In a palm-struck chopper this sleeve passes the blow to the blade and turns the blade 24 degrees a stroke, half going down and half in the last 6 mm of the return. Stroke 35 mm; heights at rest, from the blade carrier's upper face.

- Carrier: hub 13 mm across, 50 mm tall, tapering 0.6 degrees; six gussets 2.2 mm thick at the foot, tapering 1 degree a side, and 7.5 mm high. The sleeve stands here and must not turn on it.
- Rod: 7 mm, through the middle.
- Knob: its tube, bore 12.2 mm and wall 2 mm, ends at 55.5 mm, pushes with 300 N and must swivel.
- Fixed pawls: fifteen, 11 degrees wide, radius 8.9 to 11.1 mm; straight flanks from 12.5 to 14.5 mm, with ramps to points at 8.3 and 17.8 mm.
- A spring of 23.3 mm inside diameter surrounds it above the pawls.
- Wet, no lubrication.
- 200,000 a year.

Sliding without grease points to acetal, moulded in a straight pull.

The barrel is about 17 mm across. Five long and five short ribs alternate every 36 degrees, which puts the two sets half a step apart. At rest the short ribs lie between the pawls and the long ones point down 6.8 mm above them. By the time the long ribs touch, the short ones have dropped clear of the pawls' straight flanks, so the sleeve can turn 12 degrees. Near the top the short ribs' ramps give the other 12. The tips are points, so they slip off the pawls' points.

Six notches fit over the gussets with 0.05 mm a side and turn the carrier. The foot takes the blow: 300 N / 43 mm² = 7 MPa. On top, a spigot 12 mm across and 6 mm high centres the knob's tube and lets it swivel.

Long and short ribs stand in separate lanes, so fingers of the two mould halves can form both sets of ramps.

The part in CadQuery (millimetres):

```python
"""Index sleeve. Sizes that end in _Z are heights above the worktop; the part's own zero is at ROD_Z, the carrier's upper face."""

import cadquery as cq
from math import copysign, degrees, radians, tan

DRAFT = 0.6
STOP_Z = 100
WEB_Z = 105
EDGE_Z = 37.5
BLADE_H = 52
CARRIER_D = 70
CARRIER_T = 3
HUB_D = 13
GUSSETS = 6
GUSSET_T = 2.2
CARRIER_Z = EDGE_Z + BLADE_H
ROD_Z = CARRIER_Z + CARRIER_T
RIBS = 5
TOOTH_ARC = 11
TIP_ARC, TIP_H = 2, 0.6  # a bevel behind each tip makes it a point, so that after a part stroke the ribs slip back between the pawls
BARREL_R = 8.5
RIB_R = 10.9
UP_RAMP, DOWN_RAMP, LAND_H = 4.2, 3.3, 2  # heights; the ramps stand 20 and 25 degrees off the axis
DWELL, FREE_DROP = 0.5, 6.8  # at rest: short ribs past the lower ramps, long ribs above the pawls
RING_Z = WEB_Z - UP_RAMP
SHORT_RIB_Z, LONG_RIB_Z = WEB_Z + DWELL, WEB_Z + LAND_H + DOWN_RAMP + FREE_DROP + DOWN_RAMP  # where their ramps end
SPIGOT_D, SPIGOT_H, SNUG = 12, 6, 0.05
PLUNGER_Z = 148
DECK_T = 3
END_PLAY = 0.5
SLEEVE_TOP_Z = PLUNGER_Z - END_PLAY
ROD_D = 7


def lean(height, angle=DRAFT):
    return height * tan(radians(angle))


def revolved(*corners, z0=0, arc=360):
    """A half section revolved about the z axis, from corners (r, z); z0 becomes the piece's zero."""
    section = cq.Workplane("XZ").polyline([(r, z - z0) for r, z in corners]).close()
    return section.revolve(arc, (0, 0, 0), (0, 1, 0))


def around(part, start=0):
    """Copies of a part about the z axis, one for each rib."""
    return cq.Workplane("XY").polarArray(0, start, 360, RIBS).eachpoint(lambda loc: part.val().moved(loc))


def tooth(inner, outer, *corners):
    """A pawl or rib with radial flanks, from corners (angle, z)."""
    return (
        cq.Workplane("YZ", origin=(inner, 0, 0))
        .polyline([(inner * tan(radians(angle)), z) for angle, z in corners])
        .close()
        .workplane(offset=outer - inner)
        .polyline([(outer * tan(radians(angle)), z) for angle, z in corners])
        .close()
        .loft(ruled=True)
    )


def gussets(slack=0):
    """The carrier's gussets, standing on z = 0, or the notches by which the sleeve drives them."""
    count = GUSSETS // 2
    bar = cq.Workplane("XY").rect(CARRIER_D - 4, GUSSET_T + 2 * slack).extrude(STOP_Z - ROD_Z + 4 * slack, taper=1)
    ribs = bar.rotate((0, 0, 0), (0, 0, 1), 90)
    for i in range(1, count):
        ribs = ribs.union(bar.rotate((0, 0, 0), (0, 0, 1), 90 + i * 360 / count))
    return ribs


def sleeve_inside():
    """The sleeve's bore, from the spigot down to the foot."""
    hub, rod, roof = HUB_D / 2 + SNUG, ROD_D / 2 + SNUG, SLEEVE_TOP_Z - DECK_T
    return [(rod, SLEEVE_TOP_Z + SPIGOT_H), (rod + lean(SPIGOT_H + DECK_T), roof), (hub - lean(roof - ROD_Z), roof), (hub, ROD_Z)]


def lanes(r):
    """The barrel is widest at the long ribs' ramps; in these lanes its draft runs on down to the short ribs' ramps."""
    lane = revolved((BARREL_R - 1, LONG_RIB_Z), (r, LONG_RIB_Z), (r + lean(LONG_RIB_Z - SHORT_RIB_Z), SHORT_RIB_Z), (BARREL_R - 1, SHORT_RIB_Z),
                    z0=ROD_Z, arc=180 / RIBS)
    return around(lane, 90 / RIBS)


def sleeve_rib(shoulder, tip, end):
    """A rib of the sleeve: its ramp runs from the shoulder to the tip on its leading side, and it has draft both ways from the shoulder."""
    half, heel = TOOTH_ARC / 2, tip + copysign(TIP_H, shoulder - tip)
    at_heel, at_end = (half - degrees(lean(abs(z - shoulder)) / BARREL_R) for z in (heel, end))
    solid = tooth(BARREL_R - 1, RIB_R + 1, (-half, shoulder), (half - TIP_ARC, tip), (at_heel, heel), (half, shoulder), (at_end, end), (-at_end, end))
    envelope = revolved((0, tip), *((RIB_R - lean(abs(z - shoulder)), z) for z in (tip, shoulder, end)), (0, end))
    return solid.intersect(envelope.rotate((0, 0, 0), (0, 0, 1), 180)).translate((0, 0, -ROD_Z))


spigot = SPIGOT_D / 2
sleeve = revolved((BARREL_R - lean(LONG_RIB_Z - ROD_Z), ROD_Z), (BARREL_R, LONG_RIB_Z), (BARREL_R - lean(SLEEVE_TOP_Z - LONG_RIB_Z), SLEEVE_TOP_Z),
                  (spigot, SLEEVE_TOP_Z), (spigot - lean(SPIGOT_H), SLEEVE_TOP_Z + SPIGOT_H), *sleeve_inside(), z0=ROD_Z)

# the spigot's rim, the corner under the deck and the mouth of the bore
sleeve = sleeve.faces(">Z").edges(cq.selectors.RadiusNthSelector(1)).fillet(0.8)
sleeve = (
    sleeve.faces(cq.selectors.NearestToPointSelector((0, 0, SLEEVE_TOP_Z - DECK_T - ROD_Z)))
    .edges(cq.selectors.RadiusNthSelector(1))
    .fillet(0.8)
)
sleeve = sleeve.faces("<Z").edges(cq.selectors.RadiusNthSelector(0)).fillet(0.4)

sleeve = sleeve.union(lanes(BARREL_R + 0.02))
# at rest the long ribs stand over the pawls
sleeve = sleeve.union(around(sleeve_rib(LONG_RIB_Z, LONG_RIB_Z - DOWN_RAMP, SLEEVE_TOP_Z)))
# and the short ones between them
sleeve = sleeve.union(around(sleeve_rib(SHORT_RIB_Z, SHORT_RIB_Z + UP_RAMP, RING_Z), 180 / RIBS))
sleeve = sleeve.cut(gussets(SNUG))

result = sleeve
```
